The body of the evaporator's drive holds bearings, motor and tilt pivot in line; 1,500 a year. We have no pressure die-casting machine.

Datum: drive axis, z = 0 at the front flange's face, angles from x towards y.

- Two 6005 bearings (25 x 47 x 12) at z = 3 to 15 and 27 to 39, about 130 N each. The flange's 3 mm pilot enters the same bore. Its M4 screws: radius 39.5, at 60, 200 and 300 degrees.
- Motor, 40 mm across: centre at radius 50, 127 degrees, face at z = 8, three M3 screws on radius 12.5 from the front.
- Pivot: a 16.05 mm shank, 17 mm long, pressed in along y at x = 29, z = 50, against a face at y = 70. A 5 mm stop pin sits at z = 29. Allow 70 N hanging 70 mm from that face.
- Support bracket: M5 at (22, 62) and (36, 62), front face.
- P-clip for the motor's cable: M4 into the pivot lug's +x side, at y = 59, z = 22.
- Room: a cover of 44.5 mm inside radius, 22.5 round the motor, open at the pivot; a gear turns from z = 44. The cover's M4 screws come in from the side at 0 degrees, z = 17, and 127 degrees, z = 4.2.

Bearings, motor and pivot must keep their places to each other, so one casting carries all three. Without a pressure machine, a gravity die in aluminium A356 is the way; it gives a repeatable part at this volume, with 1 degree of draft and sturdy walls.

An 8 mm plate joins everything. Its front takes the flange and its back the motor, whose screws are countersunk from the front.

The barrel round the bearings has a 47 mm bore, machined in one pass for both bearings and the flange's pilot, so they share an axis. A 3 mm lip of 41 mm bore stops the inner bearing. About 4.6 mm of wall remains at that end, and the barrel stops at z = 42, 2 mm before the gear.

The pivot sits in a lug 62 mm high and about 18 mm deep. The shank grips over about 15 mm. The head hangs at the drive axis, on the shank's own side of the face, so the lever to the grip's middle is 70 - 8 = 62 mm. That gives 70 x 62 = 4,300 N mm, so the shank presses with 6 x 4,300 / (16 x 15 x 15) = 7 MPa, which is little for aluminium. Two pads take the cover's screws.

CAD program (CadQuery, mm):

```python
"""Drive housing."""

import math
import cadquery as cq

DRAFT = 1
SLOPE = math.tan(math.radians(DRAFT))
PITCH = {3: 0.5, 4: 0.7, 5: 0.8, 6: 1, 8: 1.25, 10: 1.5}
PIN_HOLE = 4.98  # press fit for the 5 m6 pins
HEAD_R = 47
LOBE_R = 25
HEAD_WALL = 2.5
MODULE = 1
WHEEL_TEETH = 80
PINION_TEETH = 20
MOTOR_R, MOTOR_ANGLE, MOTOR_BOLTS = MODULE * (WHEEL_TEETH + PINION_TEETH) / 2, 127, 12.5
PLATE_T, BARREL_L, BEARING, BEARING_Z, LIP_D = 8, 42, (25, 47, 12), (3, 27), 41
SEAT_Z = BEARING_Z[1] + BEARING[2]
LUG_X, LUG_Y, LUG_W, LUG_D, LUG_H, PIVOT_Z = 29, 70, 28, 18, 62, 50
SHANK_D = 16
STOP_R = 21
FLANGE_BOLTS = 39.5
BRACKET_Y = 62
BRACKET_BOLTS = (22, 36)


def polar(r, angle):
    return r * math.cos(math.radians(angle)), r * math.sin(math.radians(angle))


MOTOR = polar(MOTOR_R, MOTOR_ANGLE)


def lobe(r, angle):
    """A point around the motor's axis, the angle counted from the line through both axes."""
    x, y = polar(r, MOTOR_ANGLE + angle)
    return MOTOR[0] + x, MOTOR[1] + y


def tapped(plane, points, m, depth):
    """What tapped holes take away; threads at their major diameter."""
    drill = (
        cq.Workplane(plane).workplane(offset=-0.5).pushPoints(points)
        .circle(round(m - PITCH[m], 1) / 2).extrude(depth + 4 * PITCH[m] + 0.5)
    )
    thread = cq.Workplane(plane).workplane(offset=-0.5).pushPoints(points).circle(m / 2).extrude(depth + 0.5)
    return drill.union(thread)


MOTOR_SCREWS = [lobe(MOTOR_BOLTS, a) for a in (60, 180, 300)]
FLANGE_SCREWS = [polar(FLANGE_BOLTS, a) for a in (60, 200, 300)]
# places on the drafted walls, z pointing into the material
COVER_SCREWS = [
    cq.Location((0, 0, 0), (0, 0, 1), a)
    * cq.Location((r, 0, 0), (0, 1, 0), -90 - DRAFT)
    * cq.Location((z, 0, HEAD_WALL))
    for a, r, z in ((0, HEAD_R, 17), (MOTOR_ANGLE, MOTOR_R + LOBE_R, 4.2))
]

HOUSING_STOCK = 1
P_CLIP = (
    cq.Location((LUG_X + LUG_W / 2 + 1, LUG_Y - 11, -HOUSING_STOCK), (0, 1, 0), -90 - DRAFT)
    * cq.Location((23, 0, 0))
)


def housing_casting():
    z = -HOUSING_STOCK
    inset = HEAD_WALL + 0.5
    big, small = HEAD_R - inset - z * SLOPE, LOBE_R - inset - z * SLOPE
    turn = math.degrees(math.acos((HEAD_R - LOBE_R) / MOTOR_R))
    plate = (
        cq.Workplane(origin=(0, 0, z))
        .moveTo(*polar(big, MOTOR_ANGLE + turn))
        .threePointArc(polar(big, MOTOR_ANGLE + 180), polar(big, MOTOR_ANGLE - turn))
        .lineTo(*lobe(small, -turn))
        .threePointArc(lobe(small, 0), lobe(small, turn))
        .close()
        .extrude(PLATE_T - z, taper=DRAFT)
    )

    foot_plan = (
        cq.Sketch()
        .push([(LUG_X, LUG_Y + 2 - 20)]).rect(LUG_W + 2, 40)
        .reset().vertices().fillet(3)
        .reset().push([(LUG_X - 6, 30)]).rect(LUG_W - 10, 20)
        .reset().clean()
    )
    foot = cq.Workplane(origin=(0, 0, z)).placeSketch(foot_plan).extrude(PLATE_T - z, taper=DRAFT)

    lug_plan = cq.Sketch().rect(LUG_W + 2, LUG_D + 3).vertices().fillet(3)
    lug = (
        cq.Workplane(origin=(LUG_X, LUG_Y + 2 - (LUG_D + 3) / 2, z))
        .placeSketch(lug_plan)
        .extrude(LUG_H - z, taper=DRAFT)
    )

    barrel = (
        cq.Workplane("XZ")
        .polyline([(0, z), (29, z), (28, BARREL_L), (0, BARREL_L)])
        .close()
        .revolve(360, (0, 0, 0), (0, 1, 0))
        .edges(">Z")
        .fillet(2)
    )

    # two pads take the cover's screws
    edge = HEAD_R - HEAD_WALL - 0.05
    head_pad = (
        cq.Workplane(origin=(0, 0, z))
        .moveTo(24, -6)
        .lineTo(*polar(edge, -8))
        .threePointArc((edge, 0), polar(edge, 8))
        .lineTo(24, 6)
        .close()
        .extrude(25, taper=DRAFT)
    )
    edge = LOBE_R - HEAD_WALL - 0.05
    lobe_pad = (
        cq.Workplane(origin=(0, 0, z))
        .moveTo(*MOTOR)
        .lineTo(*lobe(edge, -12))
        .threePointArc(lobe(edge, 0), lobe(edge, 12))
        .close()
        .extrude(PLATE_T - z, taper=DRAFT)
    )
    return plate.union(foot).union(lug).union(barrel).union(head_pad).union(lobe_pad)


# the casting, faced at the flange and at the lug
housing = housing_casting().intersect(
    cq.Workplane(origin=(0, LUG_Y - 100, 0)).box(200, 200, 100, centered=(True, True, False))
)

# bearing seat and lip
housing = housing.cut(cq.Workplane().circle(BEARING[1] / 2).extrude(SEAT_Z))
housing = housing.cut(cq.Workplane().circle(LIP_D / 2).extrude(BARREL_L + 1))

# flange, motor and bracket screws
housing = housing.cut(tapped("XY", FLANGE_SCREWS, 4, 10))
housing = housing.cut(cq.Workplane().pushPoints(MOTOR_SCREWS).circle(3.4 / 2).extrude(PLATE_T + 1))
housing = housing.cut(
    cq.Workplane().pushPoints(MOTOR_SCREWS).eachpoint(cq.Solid.makeCone(7.2 / 2, 0, 7.2 / 2))
)
housing = housing.cut(tapped("XY", [(x, BRACKET_Y) for x in BRACKET_BOLTS], 5, 11))

# pivot shank and stop pin
lug_face = (LUG_X, LUG_Y, PIVOT_Z)
housing = housing.cut(cq.Workplane("XZ", origin=lug_face).circle(SHANK_D / 2).extrude(LUG_D + 3))
housing = housing.cut(
    cq.Workplane("XZ", origin=lug_face).center(0, -STOP_R).circle(PIN_HOLE / 2).extrude(LUG_D + 3)
)

# cover screws and clip screw, square to the drafted walls
for place in COVER_SCREWS:
    housing = housing.cut(tapped(cq.Plane(place), [(0, 0)], 4, 9))
housing = housing.cut(tapped(cq.Plane(P_CLIP), [(0, 0)], 4, 10))

result = housing
```
